Children must not get at the AAA cells in a toy's hand controller. This door closes the bay from below; it must need a tool to open, and its fastener may not come loose from it. Datum: the case's underside at z = 0, z into the case, x = 0 at the middle of the bay.

- Rebate in the case: 51.6 x 23.8 mm, 1.3 mm deep, with an ear of 3.5 mm radius round x = 29.4 on the centre line.
- In the ear, a round pocket of 7 mm diameter up to z = 3.2, then a 1.6 mm blind hole up to z = 9.8.
- At the other end, a slot 8.6 mm wide from x = -24.2 to -25.8, open up to z = 3.5. Beyond it the case's floor is 1.9 mm thick.
- Cells: lowest point at z = 1.55.
- Flush outside; withstands a 0.75 m fall of the 75 g controller.
- Needed: 100,000 a year.

One end can hook, so a single screw is enough. The door is an ABS plate 1.3 mm thick, which fills the rebate's depth and stays 0.25 mm below the largest cell. It has 0.2 mm of play all round.

At the slot, a tongue 8 mm wide reaches 1.4 mm over the case's floor, with 0.2 mm under it. At the other end a cup 3.2 mm high fills the round pocket. A 4.4 mm recess in it sinks a pan head, with 1.3 mm of plastic left beneath.

The hole there is 1.7 mm, smaller than the 2 mm thread that bites in the case's 1.6 mm hole. The screw cuts its way through once. Its shank is waisted to 1.4 mm under the head, so it then turns freely in the door, and the thread beyond the waist keeps it from falling straight out.

The thread must also leave the case before it meets the door again. A 7 mm screw with a 2.3 mm waist would stand 5.7 mm deep in the case's hole, but could back out only 1 mm. With the door held down, it would climb back through the thread that it cut there and come away loose, which the brief forbids. So the screw is 11 mm long with a 6.2 mm waist. Its tip stands at z = 12.9, too deep for the brief's hole. The case's designer is therefore asked to open that hole to 2.2 mm up to z = 8.1 and run it on at 1.6 mm to z = 13.8, in a boss raised to z = 15. The 4.8 mm of thread then leaves the case within the waist's 4.9 mm of travel. After that, the screw comes out of the door only if someone pulls on it while turning it.
 The part moulds without a side action, because the tongue's underside is formed through the open end.

The model, in build123d:

```python
"""Battery door, on the brief's datum in x and z; the bay's centre line lies at y = 24."""

from build123d import *

TX_WALL = 1.9
POST_BORE = 4.4
BAY_Y = 24
BAY_SIZE = (48.4, 22)
BAY_WALL = 1.4
DOOR_T, DOOR_LAP, DOOR_PLAY, DOOR_SCREW_X, DOOR_CUP_D, DOOR_CUP_H, TONGUE_W, TONGUE_L = 1.3, 0.7, 0.2, 29.4, 6.6, 3.2, 8, 1.6
DOOR_HOLE = 1.7
LOW = (Align.CENTER, Align.CENTER, Align.MIN)


def door_outline(play):
    """The battery door in plan, with the ear for its screw."""
    with BuildSketch() as outline:
        with Locations((0, BAY_Y)):
            RectangleRounded(BAY_SIZE[0] + 2 * (BAY_WALL + play), BAY_SIZE[1] + 2 * (DOOR_LAP + play), 1)
        with Locations((DOOR_SCREW_X - 2, BAY_Y)):
            SlotCenterToCenter(4, DOOR_CUP_D + 2 * play)
    return outline.sketch


end = -BAY_SIZE[0] / 2
with BuildPart() as door:
    extrude(door_outline(0), amount=DOOR_T)
    with Locations((DOOR_SCREW_X, BAY_Y)):
        Cylinder(DOOR_CUP_D / 2 - 0.05, DOOR_CUP_H, align=LOW)
        Cylinder(POST_BORE / 2, DOOR_CUP_H - DOOR_T, align=LOW, mode=Mode.SUBTRACT)
        Hole(DOOR_HOLE / 2)
    with BuildSketch(Plane.XZ.offset(-BAY_Y)):
        root, tip, under = end - BAY_WALL, end - BAY_WALL - TONGUE_L, TX_WALL + DOOR_PLAY
        Polygon((root, DOOR_T), (end - 0.1, DOOR_T), (end - 0.1, under + 0.6), (end - 0.6, under + 1.1), (tip + 0.4, under + 1.1), (tip, under + 0.6), (tip, under), (root, under), align=None)
    extrude(amount=TONGUE_W / 2, both=True)

result = door.part
```
